Each arm end of a window regulator needs a ball that a plastic slider snaps onto. There are three per unit, so 600,000 a year.

Heights are from the arm's face.
- Arm: 2.5 mm steel with a 5.2 mm hole.
- Slider: socket for an 8 mm ball, centre at 5.5 mm, entered through a 6.8 mm mouth.
- The slider runs in a steel channel. Its lips leave a 10.2 mm gap and lie 1.5 to 2.7 mm from the arm; the inside of its back is at 8.8 mm.
- The channel must roll at least 10° each way.
- Worst load: 650 N sideways at the ball.
- Damp, greased.

Cold heading in C10C suits 600,000 a year, and the steel stays soft enough to rivet. Heading can't form the undercut behind the ball, so the neck is turned afterwards; then the stud is zinc plated.

The neck is 5.5 mm thick, which lets the socket's mouth and the channel's lips tilt 12°. With 650 N at the ball, 4.3 mm above the collar, it bends to 171 MPa. A 0.6 mm radius eases each end of the neck.

A whole ball would reach 9.5 mm and strike the channel's back at 8.8 mm. It is therefore cut flat 2.5 mm above its centre, at 8.0 mm. The collar, 8 mm across and 1.2 mm high, seats on the arm, and the 5 mm tail is upset behind it to a 7.5 mm head.

The part in FreeCAD (millimetres):

```python
"""Stud."""

import math

import FreeCAD as App
import Part
from FreeCAD import Vector

ARM_T = 2.5
STAND_OFF = 10  # channel's back to the arm that carries it
BALL_D, BALL_Z, BALL_FLAT, NECK_D, NECK_R, COLLAR_H, STUD_TAIL_D = 8, 4.5, 2.5, 5.5, 0.6, 1.2, 5  # ball studs: the channel rolls 12 degrees each way

BALL_AT = STAND_OFF - BALL_Z
SET_D, SET_H = 7.5, 1.2
SET_R = min(0.6 * SET_H, 1)
SET_Z = -ARM_T - SET_H

# neck, collar, tail and set end
neck_mid = NECK_R * (1 - math.sqrt(0.5))
set_mid = SET_R * (1 - math.sqrt(0.5))
neck = Part.makePolygon([
    Vector(0, 0, BALL_AT),
    Vector(NECK_D / 2, 0, BALL_AT),
    Vector(NECK_D / 2, 0, COLLAR_H + NECK_R),
])
neck_arc = Part.Arc(
    Vector(NECK_D / 2, 0, COLLAR_H + NECK_R),
    Vector(NECK_D / 2 + neck_mid, 0, COLLAR_H + neck_mid),
    Vector(NECK_D / 2 + NECK_R, 0, COLLAR_H),
).toShape()
tail = Part.makePolygon([
    Vector(NECK_D / 2 + NECK_R, 0, COLLAR_H),
    Vector(BALL_D / 2, 0, COLLAR_H),
    Vector(BALL_D / 2, 0, 0),
    Vector(STUD_TAIL_D / 2, 0, 0),
    Vector(STUD_TAIL_D / 2, 0, -ARM_T),
    Vector(SET_D / 2, 0, -ARM_T),
    Vector(SET_D / 2, 0, SET_Z + SET_R),
])
set_arc = Part.Arc(
    Vector(SET_D / 2, 0, SET_Z + SET_R),
    Vector(SET_D / 2 - set_mid, 0, SET_Z + set_mid),
    Vector(SET_D / 2 - SET_R, 0, SET_Z),
).toShape()
end = Part.makePolygon([
    Vector(SET_D / 2 - SET_R, 0, SET_Z),
    Vector(0, 0, SET_Z),
    Vector(0, 0, BALL_AT),
])
profile = Part.Wire(neck.Edges + [neck_arc] + tail.Edges + [set_arc] + end.Edges)
stud = Part.Face(profile).revolve(Vector(0, 0, 0), Vector(0, 0, 1), 360)

# ball, blended into the neck
ball = Part.makeSphere(BALL_D / 2, Vector(0, 0, BALL_AT))
neck_top = BALL_AT - ((BALL_D / 2) ** 2 - (NECK_D / 2) ** 2) ** 0.5
stud = stud.fuse(ball)
neck_edges = [e for e in stud.Edges if all(abs(v.Z - neck_top) < 0.01 for v in e.Vertexes)]
stud = stud.makeFillet(NECK_R, neck_edges)

# flat on the ball
above = Part.makeBox(
    2 * BALL_D, 2 * BALL_D, BALL_D, Vector(-BALL_D, -BALL_D, BALL_AT + BALL_FLAT)
)
result = stud.cut(above)
Part.show(result)
```
